- Holds an encoder body to a motor's rear bracket. The encoder sits on the motor shaft, so the mount must follow the shaft's movement but stop the body turning.
- Datum: encoder axis.
- Bracket: two posts with M3 threads at x = ±29.5 mm.
- Encoder body: two M2.5 threads at y = ±12.5 mm, in a face that lies behind the post tops by the mount's own thickness.
- The mount goes on over a 14 mm collar and must not touch the bearing's outer ring, 16 mm across.
- Movement: 0.02 mm run-out in x and y, 0.12 mm along the axis, at up to 4500 rpm.
- The body's angle must trim by at least ±2° after fitting.
- Room: within 34 mm radius.
- Up to 96 °C.
- Quantity: 30,000 a year.

A single flat leaf can do this if its links bend in the wanted directions and are only pulled or pushed endwise when the body tries to turn. I blank it from 0.3 mm hard 301 strip.

A hub round a 16.4 mm bore joins a surrounding ring through 1.2 mm links along x, each about 15.8 mm long. The ring joins the end pads through 1.2 mm links along y, about 11.7 mm long. The first set gives way in y, the second in x. Out of plane the two sets together have about 4 N/mm, so 0.12 mm of shaft movement loads the encoder's bearings with only 0.5 N.

The post holes are slots, 3.4 mm wide and lengthened by 2.5 mm along y. At 29.5 mm radius that gives ±2.4° of trim. The leaf is 67 mm long and 41.6 mm wide, and stays flat, so it needs no forming.

The part in CadQuery (millimetres):

```python
"""Encoder mount."""

import cadquery as cq

CLEAR = {2: 2.4, 2.5: 2.7, 3: 3.4, 4: 4.5}
POST_R = 29.5
MOUNT_T, MOUNT_BORE, MOUNT_SCREW_R, MOUNT_SLOT = 0.3, 16.4, 12.5, 2.5
MOUNT_END, MOUNT_END_W, MOUNT_EAR, MOUNT_WINDOW = 33.5, 11, 3.2, (19, 14.4)
MOUNT_LINK, MOUNT_CUT, MOUNT_RING = 1.2, 1.6, 3.6
HOUSING_HUB_D = 21
POSTS = [(POST_R, 0), (-POST_R, 0)]
MOUNT_SCREWS = [(0, MOUNT_SCREW_R), (0, -MOUNT_SCREW_R)]


def rounded_outline(corners):
    """A sketch from (x, y, radius) corners."""
    points = [c[:2] for c in corners]
    sketch = cq.Sketch().polygon(points + points[:1])
    for x, y, radius in corners:
        if radius:
            sketch = sketch.reset().vertices(cq.selectors.NearestToPointSelector((x, y, 0))).fillet(radius)
    return sketch.reset()


def mount_corners():
    """The leaf's outline, and its three cut-outs on one side.

    Links along x join the hub to a ring, and links along y join the ring to the posts:
    the encoder follows the shaft's run-out and end play, but cannot turn.
    """
    (x, y), hub, pad, r = MOUNT_WINDOW, HOUSING_HUB_D / 2, MOUNT_END_W / 2, MOUNT_CUT / 3
    opening, ring = y + MOUNT_LINK + MOUNT_CUT, x + MOUNT_RING
    side, top = ring + MOUNT_CUT + MOUNT_LINK, opening + MOUNT_RING
    quarter = [(MOUNT_END, pad, 2), (side, pad, 1), (side, top, 2)]
    right = [(a, -b, c) for a, b, c in quarter[::-1]] + quarter
    window = [(hub, -MOUNT_EAR, 2), (MOUNT_EAR, -y, r), (x, -y, 1), (x, y, 1), (MOUNT_EAR, y, r), (hub, MOUNT_EAR, 2)]
    slot = lambda x0, x1, y0, y1: [(x0, y0, r), (x1, y0, r), (x1, y1, r), (x0, y1, r)]
    return right + [(-a, -b, c) for a, b, c in right], [window, slot(-x, x, y + MOUNT_LINK, opening), slot(ring, ring + MOUNT_CUT, -opening, opening)]


def make_encoder_mount():
    outline, cut_outs = mount_corners()
    mount = cq.Workplane("XY").placeSketch(rounded_outline(outline)).extrude(MOUNT_T)
    for corners in cut_outs:
        opening = cq.Workplane("XY").placeSketch(rounded_outline(corners)).extrude(MOUNT_T)
        mount = mount.cut(opening).cut(opening.rotate((0, 0, 0), (0, 0, 1), 180))
    return (
        mount.faces(">Z").workplane(origin=(0, 0, MOUNT_T))
        .hole(MOUNT_BORE)
        .pushPoints(MOUNT_SCREWS).hole(CLEAR[2.5])
        .pushPoints(POSTS).slot2D(MOUNT_SLOT + CLEAR[3], CLEAR[3], 90).cutThruAll()  # for the fine trim of the commutation angle
    )


result = make_encoder_mount()
```
